A chuck's scroll drives three sliding jaws; this is the second. Radii are from the chuck's axis, heights from the face of the table that carries it.

- Guide: a slot 18 mm wide, open at the top at 40 mm, with side grooves 26 mm wide overall from 28 to 33 mm. It ends at radius 150 mm.
- Scroll: groove floor at 19.9 mm, ridge top at 23.9 mm, pitch 8 mm, grooves 4.2 mm wide. Turns range from radius 76 to 139 mm.
- With the jaw's first screw at radius 61 mm, the groove's middle crosses this guide at 86.8 mm and every 8 mm from there.
- A top jaw seats at 36.5 mm with two M6 screws 21 mm apart and a cross tenon 7.94 mm wide and 2.5 mm high midway. It must also fit 21 mm further out.
- A heel with a 9.9 mm peg, 10.5 mm long, sits at radius 122 mm, clamped by an M8 set screw from the end.
- Load: 1.3 kN of grip plus 981 N of work.
- 600 a year.

The teeth wear most and are small, so the jaw is 42CrMo4, milled, with induction-hardened teeth and ground sliding faces. If one tooth took everything, 2,300 N over 3.8 x 17.9 mm would be 34 MPa in shear.

The body is 17.9 mm wide, and wings of 25.4 mm run in the grooves. It spans radius 48 to 149 mm, with chamfers at the end that enters the guide. Twelve teeth stand at 54.8 mm and every 8 mm outward, which sets this jaw's place on the spiral.

A spiral's curvature changes along its length. The outer flanks are therefore convex at 76 mm, for the tightest turn, and the inner ones concave at 140 mm, for the widest. Both are skewed by 0.11 mm at the edges to follow the lead.

Three M6 threads at 61, 82 and 103 mm and two cross slots give the top jaw its two positions. The heel's hole is 10 mm, with the M8 thread running into it from the end.

CAD program (build123d, mm):

```python
"""Base jaw two."""

from math import hypot, sqrt
from build123d import *

PITCH = {3: 0.5, 4: 0.7, 5: 0.8, 6: 1, 8: 1.25, 10: 1.5, 12: 1.75}  # ISO 261 coarse
LEVER_ANGLE = 85
JAW_ANGLES = (180, 300, 60)
SCROLL_PITCH = 8
RIDGE_FROM = 78
JAW_W, JAW_PLAY, JAW_FROM, JAW_TO, JAW_TOP, JAW_LEAD = 18, 0.1, 48, 149, 36.5, 1
GUIDE_W = 26
GUIDE_Z = (28, 33)
WING_W, WING_Z = GUIDE_W - 0.6, (GUIDE_Z[0] + JAW_PLAY / 2, GUIDE_Z[1] - JAW_PLAY / 2)
JAW_UNDER, TOOTH_TIP, TOOTH_W, TOOTH_RADII, TOOTH_SKEW = 24.2, 20.2, 3.8, (76, 140), 0.11
JAW_SCREW, JAW_SCREW_PITCH, JAW_TAP, JAW_DRILL = 61, 21, 9, 11
JAW_SCREWS = [JAW_SCREW + k * JAW_SCREW_PITCH for k in range(3)]  # the third takes the top jaw reversed
TENON_W = 8
TENON_DEPTH = 3
TENONS = [r + JAW_SCREW_PITCH / 2 for r in JAW_SCREWS[:2]]
SET_SCREW_Z = 30.4
PEG_AT = 122
PEG_D = 10
UP = (Align.CENTER, Align.CENTER, Align.MIN)
CUT = Mode.SUBTRACT


def eased(section):
    """The corners of a section; one with a third number is chamfered by it."""
    corners = []
    for before, (r, z, *size), after in zip(section[-1:] + section, section, section[1:] + section):
        for other in (before, after) if size else ():
            part = size[0] / hypot(other[0] - r, other[1] - z)
            corners.append((r + (other[0] - r) * part, z + (other[1] - z) * part))
        corners += [] if size else [(r, z)]
    return corners


def rounds(d, z0, z1, at=((0, 0),), mode=Mode.ADD, on=Plane.XY):
    with Locations(*[on.location * Pos(x, y, min(z0, z1)) for x, y in at]):
        Cylinder(d / 2, abs(z1 - z0), align=UP, mode=mode)


def holes(d, z0, z1, at=((0, 0),), on=Plane.XY):
    rounds(d, z0, z1, at, CUT, on)


def block(xs, ys, zs, mode=Mode.ADD):
    with Locations((sum(xs) / 2, sum(ys) / 2, sum(zs) / 2)):
        Box(*(abs(b - a) for a, b in (xs, ys, zs)), mode=mode)


def about(width, middle=0):
    return middle - width / 2, middle + width / 2


def drill_depth(d, thread):
    return thread + 2 * PITCH[d]


def tapped(d, face, depth, at=((0, 0),), on=Plane.XY):
    """Blind threads from a face; a negative depth goes down."""
    holes(d, face, face + depth, at, on)
    holes(round(d - PITCH[d] + 0.01, 1), face, face + drill_depth(d, abs(depth)) * (1 if depth > 0 else -1), at, on)


def tooth_middles(number):
    first = RIDGE_FROM + SCROLL_PITCH * ((JAW_ANGLES[number - 1] - LEVER_ANGLE) / 360 + 0.5)
    return [first + k * SCROLL_PITCH for k in range(-5, 10) if JAW_FROM + TOOTH_W < first + k * SCROLL_PITCH < JAW_TO - TOOTH_W]


def jaw_teeth(number):
    """The teeth of one base jaw; convex for the spiral's innermost turn, concave for its outermost."""
    half = (JAW_W - JAW_PLAY) / 2
    with BuildSketch() as teeth:
        for middle in tooth_middles(number):
            with BuildLine():
                flanks = []
                for r, radius in zip((middle + TOOTH_W / 2, middle - TOOTH_W / 2), TOOTH_RADII):
                    sag = radius - sqrt(radius ** 2 - half ** 2)
                    flanks.append(ThreePointArc((r - sag - TOOTH_SKEW, -half), (r, 0), (r - sag + TOOTH_SKEW, half)))
                Line(flanks[0] @ 0, flanks[1] @ 0)
                Line(flanks[0] @ 1, flanks[1] @ 1)
            make_face()
    return teeth.sketch


def jaw_outline(width, stock=0):
    """With a lead-in at the end that enters the guide, and so much left on each side."""
    half = width / 2 + stock
    return eased([(JAW_FROM, -half, JAW_LEAD + stock), (JAW_TO, -half), (JAW_TO, half), (JAW_FROM, half, JAW_LEAD + stock)])


number = 2

with BuildPart() as jaw:
    for width, (z0, z1) in ((JAW_W - JAW_PLAY, (JAW_UNDER, JAW_TOP)), (WING_W, WING_Z)):
        with BuildSketch(Plane.XY.offset(z0)):
            Polygon(*jaw_outline(width), align=None)
        extrude(amount=z1 - z0)
    extrude(jaw_teeth(number).moved(Pos(0, 0, TOOTH_TIP)), JAW_UNDER - TOOTH_TIP, (0, 0, 1))
    for r in TENONS:
        block(about(TENON_W, r), about(JAW_W), (JAW_TOP - TENON_DEPTH, JAW_TOP), CUT)
    tapped(6, JAW_TOP, -JAW_TAP, [(r, 0) for r in JAW_SCREWS])
    holes(PEG_D, JAW_TOP - JAW_DRILL, JAW_TOP, [(PEG_AT, 0)])
    holes(8, PEG_AT, JAW_TO, [(0, SET_SCREW_Z)], Plane.YZ)  # M8 for the heel's set screw

result = jaw.part
```
